The free end of a robot vacuum's brush roller turns in this bearing holder, which the owner pulls off to clear away hair. From the roller's axis and the face toward the roller: a 3 mm steel pin reaches 4.5 mm past that face and runs in a bought sintered bush, 3 x 6 x 4 mm. The holder sits in a slot at least 16.2 mm wide, with a roof 8.05 mm above the axis, a removable floor 8.05 mm below it and a stop 5.1 mm behind the face. The slot's walls and roof start only 4.3 to 4.5 mm behind the face; the rest of the holder stands free in the roller's tunnel. The roller's flange turns 0.5 mm in front of the face, and the roller can shift another 0.3 mm away, toward its drive. It must not turn. A jam can load the pin with 15 N, amid dust and damp. Volume: 300,000 a year.

A square block can't turn in a square slot, so it needs no key. I make it 16 x 16 mm with 2 mm corners, and 5.3 mm deep. That leaves 0.05 mm above and below and at least 0.1 mm at each side, so it drops in by hand.

The slot would hold only the outer 0.5 to 0.7 mm of a block 5 mm deep, and with a flush bush that block could creep 0.5 + 0.3 = 0.8 mm toward the roller: it could slip out and let the roller's end go. So the bush's bore is only 3.6 mm deep: the bush stands 0.4 mm proud and leaves 0.1 mm to the flange. With the block's 5.3 mm, at least 5.3 - 0.1 - 0.3 - 4.5 = 0.4 mm stays in the slot. The stop at 5.1 mm is 0.2 mm in the way of this block, so I ask the designer of the removable floor, which carries the stop, to move it to 5.4 mm behind the face.

Acetal suits it: it grips a pressed bush without cracking, slides easily and hardly swells in damp. The bush sits in a bore of 5.9 mm, 3.6 mm deep. The last 1.7 mm is open only to 3.8 mm, which stops the bush and gives the pin's end room to turn. At 15 N the bush sees 15 / (3 × 4) = 1.3 MPa, which is little.

A solid block would sink as it cools. From the outer side I core a recess 3.3 mm deep between a 9.4 mm boss and the rim, which leaves a 2 mm floor and walls of 1.6 to 1.8 mm. Everything is drawn in one direction, so a plain two-part mould makes it.

The model, in FreeCAD:

```python
"""Roller cap."""

import math

import FreeCAD as App
import Part
from FreeCAD import Vector

DRAFT = 0.6
THIN = 2
CAP_X = (-92.8, -87.5)
CAP_SIZE = 16


def tile(size, r, z):
    """The outline of a square with round corners, at height z."""
    h = size / 2
    c = h - r
    up = Vector(0, 0, 1)
    return Part.Wire([
        Part.makeLine(Vector(-c, -h, z), Vector(c, -h, z)),
        Part.makeCircle(r, Vector(c, -c, z), up, 270, 360),
        Part.makeLine(Vector(h, -c, z), Vector(h, c, z)),
        Part.makeCircle(r, Vector(c, c, z), up, 0, 90),
        Part.makeLine(Vector(c, h, z), Vector(-c, h, z)),
        Part.makeCircle(r, Vector(-c, c, z), up, 90, 180),
        Part.makeLine(Vector(-h, c, z), Vector(-h, -c, z)),
        Part.makeCircle(r, Vector(-c, -c, z), up, 180, 270),
    ])


def hole(d, z0, z1):
    return Part.makeCylinder(d / 2, z1 - z0, Vector(0, 0, z0))


height = CAP_X[1] - CAP_X[0]
inset = height * math.tan(math.radians(DRAFT))

cap = Part.makeLoft([tile(CAP_SIZE, 2, 0), tile(CAP_SIZE - 2 * inset, 2 - inset, height)], True, True)
pocket = Part.Face(tile(CAP_SIZE - 3.2, 0.6, THIN)).extrude(Vector(0, 0, height - THIN))
cap = cap.cut(pocket.cut(hole(9.4, THIN, height)))
cap = cap.cut(hole(5.9, 0, 3.6))  # the bush, 4 long, stands proud and keeps the cap from creeping out of its slot
cap = cap.cut(hole(3.8, 3.6, height))

result = cap
Part.show(result)
```
